This part ends a left arm at its folding hinge. Datum: the fork's mounting face, x outward, y toward the latch, z along the hinge pin, in mm from the fork's middle.

- Hinge: 8 pin at (36, −27), between fork ears 55.3 apart there. The arm folds 134° toward −y.
- Stops: two screw heads at x = 25, y = 23, z = ±22.5.
- Latch: a link 3 thick on a 6 pin at (50, 37), inside a lever channel 16.8 wide. It pushes toward the fork with 1.2 kN when shut, and with 2.3 kN as it passes over centre.
- Arm: carbon tube, 38 outside and 34 inside, drilled 4.1 for rivets on its +z and −z sides, 38 from its end. Its axis starts at x = 45, y = 0 and rises 7° toward +z.

A 12 mm hose and the motor's leads pass from the hinge into the tube. Full thrust is 240 N, 628 mm along the tube from x = 45. The hinge gets dust, fertiliser and water. 40,000 a year.

Knuckle, stop faces, lug and tube socket all sit within 130 mm and at an angle to each other, which suits one die casting with slides. A380 is used, and only the bores are finished by cutting.

The tube is glued into a bore of 38.2 mm, 60 mm deep, and secured by two rivets. At its root thrust gives 240 N × 0.628 m = 151 N m. On a collar 46 mm across, 5,011 mm³, that is 30 MPa, and about three times as much at the edge of a rivet hole, against a yield of about 160. The bore's floor is open to 34 mm for hose and leads.

The knuckle is 52.4 mm tall. With the 1 mm flanges of two pressed bushes it fills 54.4 of the fork's 55.3 mm. Behind the pin it is bevelled at 45°, so it turns clear of the fork.

The lug is 16 mm thick, inside the lever's channel, with a slot of 3.4 mm for the link. Pockets keep the walls even. Powder coating protects the casting, except on the stop faces: they are masked, as a coat there would wear and slacken the latch.

The model, in CadQuery:

```python
"""Sleeve left."""

import math
import cadquery as cq

BOTH = (1, -1)


def tan(degrees):
    return math.tan(math.radians(degrees))


DRAFT = 1
CORE_DRAFT = 2
LEAD_IN = 0.5
HINGE_LEAN = 7
BORE_CROSS = 45  # where the arm's axis crosses the hinge's middle plane
HINGE_AT = (36, -27)
LUG_AT = (50, 37)
STOP_X = 25
SLEEVE_H, COLLAR_D, COLLAR_L = 52.4, 46, 60
BUSH_D = 10
LATCH_PIN_D = 6
LINK_T = 3
RIVET_HOLE = 4.1
ROOT_RIVET = 38
TUBE_D = 38
TUBE_WALL = 2
TUBE_SEAT = 38.2

SIDE = cq.Plane.named("XZ")  # sketches in x and z; heights run toward -y
BORE = cq.Location((BORE_CROSS, 0, 0), (0, 90 + HINGE_LEAN, 0))  # in the sleeve, z along the arm
ARM = cq.Plane(BORE * cq.Location((0, 0, 0), (90, 0, 0)))  # sketches in radius and distance along the arm
DRAWN = cq.Plane(
    cq.Location((BORE_CROSS, 0, 0), (0, HINGE_LEAN, 0)) * cq.Location((-BORE_CROSS, 0, 0))
)  # the die opens square to the bore


def near(x, y):
    return cq.selectors.NearestToPointSelector((x, y, 0))


def block(plan, reach, draft):
    """A plan drafted both ways from the die's parting plane, cut level at top and bottom."""
    slab = cq.Workplane("XY").box(300, 300, 2 * reach)
    return cq.Workplane(DRAWN).placeSketch(plan).extrude(reach + 5, both=True, taper=draft).intersect(slab)


def pocket(plane, x0, x1, y0, y1, start, end, r):
    """A core with rounded corners that narrows from start to end."""
    plan = (
        cq.Sketch()
        .push([((x0 + x1) / 2, (y0 + y1) / 2)])
        .rect(x1 - x0, y1 - y0)
        .reset()
        .vertices()
        .fillet(r)
    )
    return cq.Workplane(plane).workplane(offset=start).placeSketch(plan).extrude(end - start, taper=CORE_DRAFT)


def turned(profile):
    """Revolves a (radius, z) profile about the arm's axis."""
    return cq.Workplane(ARM).polyline(profile).close().revolve(360, (0, 0, 0), (0, 1, 0))


top = SLEEVE_H / 2

lug_x, lug_y = LUG_AT
lug_plan = (
    cq.Sketch()
    .polygon([
        (lug_x - 9, 25), (lug_x + 12, 25), (lug_x + 6, lug_y + 7), (lug_x - 6, lug_y + 7), (lug_x - 9, 25),
    ])
    .vertices(">Y")
    .fillet(5)
)
knuckle_plan = (
    cq.Sketch()
    .polygon([
        (STOP_X - 6, -37.5), (48, -37.5), (68, -29), (68, 26.5), (STOP_X - 6, 26.5), (STOP_X - 6, -37.5),
    ])
    .vertices(near(48, -37.5)).fillet(8).reset()
    .vertices(near(68, -29)).fillet(3).reset()
    .vertices(near(68, 26.5)).fillet(2)
)
sleeve = block(lug_plan, 8, CORE_DRAFT).union(block(knuckle_plan, top, DRAFT))

for side in BOTH:
    for y0, y1 in ((-18, -2), (2, 22.5)):
        for x0, x1 in ((29.5 - 2 * side, 45), (48, 64.5)):
            sleeve = sleeve.cut(pocket(DRAWN, x0, x1, y0, y1, (top + 4) * side, 3 * side, 2))
sleeve = sleeve.cut(pocket(SIDE, 28.5, 41.5, -13, 13, 38, 20.5, 2))  # between the bushes
for z in (-16, 0, 16):  # ribbed cheek
    for x0, x1 in ((44.5, 53), (55.5, 64 + z / 8)):
        sleeve = sleeve.cut(pocket(SIDE, x0, x1, z - 6.7, z + 6.7, 38, 21.5, 1.5))

collar = turned([
    (0, -24),
    (COLLAR_D / 2 - 3, -24),
    (COLLAR_D / 2 - 2, -4),
    (COLLAR_D / 2, 0),
    (COLLAR_D / 2, COLLAR_L - 2),
    (COLLAR_D / 2 - 1, COLLAR_L),
    (0, COLLAR_L),
])
sleeve = sleeve.union(collar)

# What lies behind the sleeve's stop face and the bevel of its knuckle.
sleeve_back = (
    cq.Workplane("XY")
    .polyline([(0, -50), (STOP_X + 20, -50), (STOP_X, -30), (STOP_X, 50), (0, 50)])
    .close()
    .extrude(top + 1, both=True)
)
sleeve = sleeve.cut(sleeve_back)

# The drafted bore, then the tube's seat with a lead-in.
bore_r = TUBE_D / 2 - TUBE_WALL
sleeve = sleeve.cut(turned([(0, 0.5), (bore_r, 0.5), (bore_r - 30.5 * tan(DRAFT), -30), (0, -30)]))
tube_seat = turned([
    (0, COLLAR_L),
    (TUBE_SEAT / 2 + LEAD_IN, COLLAR_L),
    (TUBE_SEAT / 2, COLLAR_L - LEAD_IN),
    (TUBE_SEAT / 2, 0),
    (0, 0),
])
sleeve = sleeve.cut(tube_seat)

# The link's slot in the lug.
slot = cq.Workplane("XZ", origin=(lug_x, 27, 0)).rect(40, LINK_T + 0.4).extrude(-18, taper=-DRAFT)
slot_end = cq.Workplane("XZ", origin=(lug_x + 1.5, 27, 0)).rect(20, LINK_T).extrude(4, taper=CORE_DRAFT)
sleeve = sleeve.cut(slot).cut(slot_end)

hinge_hole = cq.Workplane("XY").pushPoints([HINGE_AT]).circle(BUSH_D / 2).extrude(top, both=True)
latch_hole = cq.Workplane("XY").pushPoints([LUG_AT]).circle(LATCH_PIN_D / 2).extrude(9, both=True)
rivet_hole = (
    cq.Workplane(DRAWN)
    .pushPoints([(BORE_CROSS + ROOT_RIVET, 0)])
    .circle(RIVET_HOLE / 2)
    .extrude(COLLAR_D, both=True)
)
sleeve = sleeve.cut(hinge_hole).cut(latch_hole).cut(rivet_hole)

# Drawn as the right sleeve; the left one is its twin.
result = sleeve.mirror("XY")
```
